A small hydraulic cylinder swings a threading flap and needs a fixed pivot for its rear eye. The eye is 25 mm wide with a 20 mm bore, and its middle lies 83 mm out from the face of a 12 mm steel cheek plate. The cylinder pushes or pulls up to 2.5 kN at right angles to the pivot and swings slowly through a limited angle. A washer of 24 mm outside diameter, held by an M8 bolt, has to keep the eye on. Six pivots are made a year.

The load is light but stands well off the plate, so bending decides the shape. I turn a stepped stud from S355 bar and weld its thick end to the cheek. That end is 40 mm in diameter and 70 mm long: 2,500 × 83 mm on this section gives 33 MPa at the weld.

The seat is 19.92 mm, a running fit in the eye, and 26 mm long, so the eye has 0.5 mm free on each side once the washer is tight. At the step the stress is about 42 MPa. The M8 thread is 18 mm deep from the free end, and its core hole stops short of the step, where the section has to stay solid. Both ends have a 1 mm chamfer.

The part in CadQuery (millimetres):

```python
"""Cheek stud."""

import cadquery as cq

PITCH = {4: 0.7, 5: 0.8, 6: 1, 8: 1.25, 10: 1.5, 12: 1.75, 14: 2, 16: 2, 20: 2.5, 24: 3}
PIN_PLAY = 0.08
EYE_GAP = 0.5
INNER = 780  # from the machine's centre line to the cheek plate's inner face
CHEEK = 12
APRON_RAM_EYE = 25
APRON_RAM_Y = 875

shoulder = APRON_RAM_Y - APRON_RAM_EYE / 2 - EYE_GAP - INNER - CHEEK
seat = APRON_RAM_EYE
length = shoulder + seat + 2 * EYE_GAP

# Steps one on another along z, with a lead-in at both ends
blank = (
    cq.Workplane("XY")
    .circle(40 / 2)
    .extrude(shoulder)
    .faces(">Z")
    .workplane()
    .circle((20 - PIN_PLAY) / 2)
    .extrude(seat + 2 * EYE_GAP)
    .faces("<Z or >Z")
    .edges()
    .chamfer(1)
)

# A blind tapped hole has its core drilled three pitches deeper
d, depth = 8, 18
core = (d - PITCH[d]) / 2
core_end = length - depth - 3 * PITCH[d]
tapped = (
    cq.Workplane("XZ")
    .polyline([
        (0, length),
        (d / 2, length),
        (d / 2, length - depth),
        (core, length - depth),
        (core, core_end),
        (0, core_end - 0.6 * core),
    ])
    .close()
    .revolve(360, (0, 0), (0, 1))
)

result = blank.cut(tapped)
```
